- Holds a rubber buffer at the end of an overhead runway, where an 850 kg carriage may arrive at 1 m/s.
- Buffer: 80 mm diameter, with an M12 stud 24 mm long. Its axis runs along the runway, 32 mm off the mounting surface.
- Mounting surface: a steel pad, 100 mm along the runway, 80 mm high and 25 mm thick, welded to the beam. It may be drilled or tapped.
- Push on the buffer: allow 20 kN.
- The carriage is put on from the runway's end, so the stop has to come off.
- Yearly need: 160.

A solid block is the simplest thing that takes 20 kN at 32 mm off its seat. I saw it from S355 bar, 100 × 80 mm to match the pad and 70 mm thick, so that nearly the whole buffer has steel behind it.

Two M16 screws go right through into the pad, and come out when the carriage has to pass. At about 80 kN preload each and a friction of 0.15 they hold 24 kN before anything slips. The push also tilts the block with 20 × 32 = 640 N m, which puts about 11 kN on the front screw, far below its preload.

The buffer's M12 thread is 26 mm deep in the front face, and its drill runs 5 mm further. So I set the screws at the middle and 30 mm behind it. That leaves 10 mm of steel between the thread's drilling and the nearest screw hole.

The part in build123d (millimetres):

```python
"""End stop."""

from collections import namedtuple
from build123d import *

LEAD = 0.5  # lead-in chamfer
DRILL_POINT = 0.3  # length of a drill's cone, in diameters
PITCH = {3: 0.5, 4: 0.7, 5: 0.8, 6: 1, 8: 1.25, 10: 1.5, 12: 1.75, 16: 2, 20: 2.5, 50: 1.5}  # ISO 261
CLEAR = {3: 3.4, 4: 4.5, 5: 5.5, 6: 6.6, 8: 9, 10: 11, 12: 13.5, 16: 17.5, 20: 22}  # ISO 273
SUNK_HEAD = 2.24
SUNK = 0.3
Turned = namedtuple("Turned", "outer inner", defaults=[()])  # (diameter, z) along the outside and along the bore
Holes = namedtuple("Holes", "kind face spots d depth through fine drilled", defaults=[False, None, None])  # kind: drill, tap, ream, flat or countersink; fine: its pitch
LOW = (Align.CENTER, Align.CENTER, Align.MIN)


def steps(z, *runs):
    """(diameter, z) corners of a stepped shaft or bore that starts at z; each run is a diameter and where it ends."""
    ends = [z, *(end for _, end in runs)]
    return [(d, at) for (d, _), a, b in zip(runs, ends, ends[1:]) for at in (a, b)]


def grid(xs, ys):
    return [(x, y) for x in xs for y in ys]


def facing(way, x=0, y=0, z=0):
    """The plane through a point that looks along +X, -X, +Y, -Y, +Z or -Z."""
    normal = [(way[1] == axis) * (1 if way[0] == "+" else -1) for axis in "XYZ"]
    return Plane((x, y, z), (0, 1, 0) if way[1] == "X" else (1, 0, 0), normal)


def pitch_of(holes):
    return holes.fine or PITCH[holes.d]


BUFFER_STUD = (12, 24)
BUFFER_OUT = 32
END_STOP = (100, 80, 70)
END_STOP_HOLES = [Holes("drill", facing("+Z", z=END_STOP[2]), grid((-30, 0), (0,)), CLEAR[16], END_STOP[2], True),
                  Holes("tap", facing("+X", x=END_STOP[0] / 2), [(0, BUFFER_OUT)], BUFFER_STUD[0], BUFFER_STUD[1] + 2)]


def led_in(shape):
    """The outside and the bore of a turned piece, with a lead-in chamfer on each square outer corner."""
    def broken(line, way):
        line, out = [(line[0][0] - way * 9, line[0][1]), *line, (line[-1][0] - way * 9, line[-1][1])], []
        for (d0, z0), (d, z), (d1, z1) in zip(line, line[1:], line[2:]):
            if way < 0 and d <= 16 and line[0][1] < z < line[-1][1]:  # a drilled way between two seats
                out.append((d, z))
            elif z0 == z and d1 == d and way * (d - d0) > 3 * LEAD:
                out += [(d - 2 * way * LEAD, z), (d, z + LEAD)]
            elif z1 == z and d0 == d and way * (d - d1) > 3 * LEAD:
                out += [(d, z - LEAD), (d - 2 * way * LEAD, z)]
            else:
                out.append((d, z))
        return out
    return Turned(broken(shape.outer, 1), broken(shape.inner, -1) if shape.inner else ())


def half_section(shape, plane=Plane.XY, lead=True):
    """Half the section of a round piece about the plane's normal."""
    outer, inner = led_in(shape) if lead else shape
    inner = inner or [(0, outer[0][1]), (0, outer[-1][1])]
    return Face(Wire.make_polygon([plane.from_local_coords((d / 2, 0, z)) for d, z in (*outer, *inner[::-1])]))


def drilled_depth(holes):
    """How deep the drill's full diameter goes: past a blind thread or reamed length."""
    past = 3 * pitch_of(holes) if holes.kind == "tap" else 2 * (holes.kind == "ream")
    return holes.drilled or holes.depth + past * (not holes.through)


def sunk_mouth(d):
    return SUNK_HEAD * d + 2 * SUNK


def sink(groups):
    """Cuts groups of holes into the piece in work."""
    for holes in groups.values() if isinstance(groups, dict) else groups:
        line = steps(0.5, (holes.d, -holes.depth - 0.5 * holes.through))
        if holes.kind == "countersink":
            mouth, way_in = sunk_mouth(holes.d), CLEAR[holes.d]
            line = [(mouth + 1, 0.5), *steps((way_in - mouth) / 2, (way_in, line[-1][1]))]
        if holes.kind == "drill" and not holes.through:
            line.append((0, -holes.depth - DRILL_POINT * holes.d))
        if drilled_depth(holes) > holes.depth:
            line += steps(-holes.depth, (holes.d - (pitch_of(holes) if holes.kind == "tap" else 0.2), -drilled_depth(holes)))
        cutter = Solid.revolve(half_section(Turned(line), lead=False), 360, Axis.Z)
        add([holes.face.location * Pos(x, y) * cutter for x, y in holes.spots], mode=Mode.SUBTRACT)


size = END_STOP
holes = END_STOP_HOLES

with BuildPart() as bar:
    Box(*size, align=LOW)
    sink(holes)

result = bar.part
```
